A hub motor's fixed axle, 16 mm in diameter with a flat 6.5 mm below its centre, lies in a groove under an aluminium carrier and must be held there without turning or working loose; design the piece that closes the groove from below. Measured from the axle's centre, the carrier's lower face is 6 mm down, 52 mm long in the direction of travel and 34 mm along the axle, with four M6 threads 14 mm deep on a pattern of 32 × 15 mm. The motor's torque peaks at 15 N m in both directions, the wheel carries 169 N and rolls over sills indoors, and 400 pieces are needed a year.

The flat has to carry 15 N m both ways without rocking. It is about 9.3 mm wide, so pressure stays on all of it if the clamping force is at least 15,000 × 6/9.3 = 9.7 kN. Four M6 screws at 3.5 N m give about 3 kN each, 12 kN together.

That force bends the plate between screw rows 32 mm apart. At the middle the moment is 6,000 × (16 − 2.3) = 82 N m. On a section of 34 × 8 mm this is 226 MPa. Mild steel would be almost at its yield, so the plate is S355, 8 mm thick.

It is a laser-cut rectangle of 52 × 34 mm that covers the carrier's face, with 3 mm corners and 6.6 mm holes. It is tumbled and zinc-plated. Because the flat stands 0.5 mm below the carrier's face, the plate bears on the axle and never on the carrier.

The model, in CadQuery:

```python
"""Axle clamp. The origin is the middle of its lower face; x lies along the travel and y along the axle, whose centre is at z = 14.5."""

import cadquery as cq

CLEAR = {3: 3.4, 4: 4.5, 5: 5.5, 6: 6.6, 8: 8.4, 10: 10.5}  # clearance holes
CARRIER_WIDTH = 34
SADDLE = 52
CLAMP_T = 8
CLAMP_PITCH = (32, 15)


clamp = (
    cq.Workplane("XY")
    .box(SADDLE, CARRIER_WIDTH, CLAMP_T, centered=(True, True, False))
    .edges("|Z")
    .fillet(3)
    .faces(">Z")
    .workplane(origin=(0, 0, CLAMP_T))
    .rarray(*CLAMP_PITCH, 2, 2)
    .hole(CLEAR[6])
)

result = clamp
```
